Between its large wheels, a pipe crawler has a smaller driven wheel on each side. Design the metal centre of that wheel.

All z values run outward from the wheel's inner face.
- Axle: 12 mm, then a cone from 12 to 9.9 mm, at 30 degrees to the axis, starting at z = 8.5. A hexagon follows, 9.95 mm across flats with corners turned to 11 mm, ending at z = 17.3.
- A central screw with a 22 mm head presses on the wheel at z = 18.
- A fixed bearing boss, 30 mm across, reaches in to z = 8.
- The rubber tyre is moulded on: 86 mm outside, 18 mm wide, at least 8 mm thick at its largest diameter, tread included.
- A larger tyre runs past at z = 19.
- Loads: 3.7 N m of torque and 101 N radial.
- Wet sewage; the wheel must come off by hand.
- 800 a year.

The bearing boss reaches almost halfway into the wheel, so the hub is a cup: a 50 mm recess, 8.5 mm deep, turned from the inner side. The remaining 9.5 mm web carries the torque.

The web has a broached 10 mm hexagon. A hexagon alone would leave the wheel loose by its play, so the web also has a cone, 12 to 9.9 mm, that seats on the axle's cone. The central screw presses the two together and centres the wheel, and it still comes off without a puller.

Outside, a 68 mm band leaves 9 mm of rubber, tread included. From there the bed curves down to 46 mm toward the outer face, giving the rubber a broad surface to bond to. I turn the hub from 316 bar, because its bore and cone stay wet and must not rust onto the axle.

The model, in CadQuery:

```python
"""Small hub. z runs outward from its inner face."""

from math import cos, radians, tan
import cadquery as cq

LEAD = 0.4  # lead-in chamfer of seats and shaft ends
SEAL_LEAD = 30  # degrees: the slope of the axle's cone to its axis
HUB_D = 50
HUB_X = 37
SMALL_W = 18
SMALL_HUB_R = 34
SMALL_FACE_R = 23
WHEEL_HEX = 10
WEB_X = (45.5, 55)
AXLE_NECK = (9.9, 1)
AXLE_D = 12


def hexagon(across):
    return cq.Workplane("XY").polygon(6, across / cos(radians(30)))


def lead_in(large, small):
    """The length of the axle's cone between two diameters."""
    return (large - small) / 2 / tan(radians(SEAL_LEAD))


SMALL_BED = [(SMALL_HUB_R, 3), (30.5, 8.5), (SMALL_FACE_R, 12)]

web = WEB_X[0] - HUB_X
cone_end = web + lead_in(AXLE_D, AXLE_NECK[0])

hub = (
    cq.Workplane("XZ")
    .moveTo(0, SMALL_W)
    .lineTo(SMALL_FACE_R, SMALL_W)
    .lineTo(*SMALL_BED[2])
    .threePointArc(SMALL_BED[1], SMALL_BED[0])
    .lineTo(SMALL_HUB_R, 0)
    .lineTo(HUB_D / 2 + LEAD, 0)
    .lineTo(HUB_D / 2, LEAD)
    .lineTo(HUB_D / 2, web)
    # The hub's seat on the axle's cone.
    .lineTo(AXLE_D / 2, web)
    .lineTo(AXLE_NECK[0] / 2, cone_end)
    .lineTo(0, cone_end)
    .close()
    .revolve(360, (0, 0, 0), (0, 1, 0))
)

result = hub.cut(hexagon(WHEEL_HEX).extrude(SMALL_W))
```
